- Holds a strap tensioner and a supply of seals on a hand cart, within the packer's reach.
- Contents: 260 x 130 x 80 mm, 5 kg.
- Neighbours: two upright tubes, 23.8 mm in diameter, with centres 322 mm apart. Measured from the floor, they are vertical up to 760 mm. Above that they curve backwards, each in its own vertical plane.
- The tray's underside is 737 mm above the floor, and the tray is fixed between the tubes.
- It also ties the uprights together at the top.
- Small seals must not fall through, and hands reach in all day.
- Used in damp loading bays; 3,000 a year.

Between the tubes there is 322 - 23.8 = 298.2 mm, and the tray fills it exactly. Its flat sides then touch both tubes and can be welded straight to them, without brackets. Because the tubes curve back in their own planes, the contact continues up the bend.

The tray is 157 mm from front to back and 98 mm high, which leaves about 296 x 155 x 97 mm inside for the tools.

It is cut by laser as a cross from 1.21 mm DC01 sheet and folded up on four sides, all with one 1.2 mm inside radius, so a single press-brake set-up does. Front and back walls run the full width and cover the ends of the side walls. The 0.2 mm gaps at the corners are welded, which stiffens the box and closes the corners to fingers and seals. Powder coat follows.

A bare, square-cut rim, 1.21 mm thick, can cut a hand reaching in. Both its edges are therefore rounded to 0.5 mm all the way round, which leaves 0.21 mm of flat between them, and the four welded corners at the top are ground smooth. This is done before coating, and before the tray is welded between the tubes, while the outside of its rim can still be reached.

The part in CadQuery (millimetres):

```python
"""Tray. A floor with four walls folded up; front and back cover the ends of the sides.

The origin is the middle of the underside, 737 mm above the floor. X runs across the cart
and -Y to its front; the upright tubes' centres lie at Y = 16.5.
"""

import cadquery as cq

TUBE_D = 23.812
TUBE_X = 161
TRAY_W, TRAY_D, TRAY_H = 2 * TUBE_X - TUBE_D, 157, 98
TRAY_T, TRAY_R, TRAY_GAP = 1.21, 1.2, 0.2  # sheet, bend radius and the gap of the welded corners
RIM_R = 0.5  # on both edges of the rim, where hands reach in

bend = TRAY_R + TRAY_T
tray = cq.Workplane("XY")
for plane, across, along in (("YZ", TRAY_D, TRAY_W), ("XZ", TRAY_W, TRAY_D)):
    outer = across / 2
    inner = outer - TRAY_T
    flat = outer - bend
    folded = (
        cq.Workplane(plane)
        .moveTo(-outer, TRAY_H)
        .lineTo(-outer, bend)
        .tangentArcPoint((-flat, 0), relative=False)
        .lineTo(flat, 0)
        .tangentArcPoint((outer, bend), relative=False)
        .lineTo(outer, TRAY_H)
        .lineTo(inner, TRAY_H)
        .lineTo(inner, bend)
        .tangentArcPoint((flat, TRAY_T), relative=False)
        .lineTo(-flat, TRAY_T)
        .tangentArcPoint((-inner, bend), relative=False)
        .lineTo(-inner, TRAY_H)
        .close()
        .extrude(along / 2 - bend, both=True)
    )
    tray = tray.union(folded)

walls = cq.Workplane("XY", origin=(0, 0, bend + TRAY_T))
wall_h = TRAY_H - bend - TRAY_T
front_back = walls.rarray(1, TRAY_D - TRAY_T, 1, 2).box(
    TRAY_W, TRAY_T, wall_h, centered=(True, True, False)
)
sides = walls.rarray(TRAY_W - TRAY_T, 1, 2, 1).box(
    TRAY_T, TRAY_D - 2 * (TRAY_T + TRAY_GAP), wall_h, centered=(True, True, False)
)

tray = tray.union(front_back).union(sides)
result = tray.faces(">Z").edges().fillet(RIM_R)
```
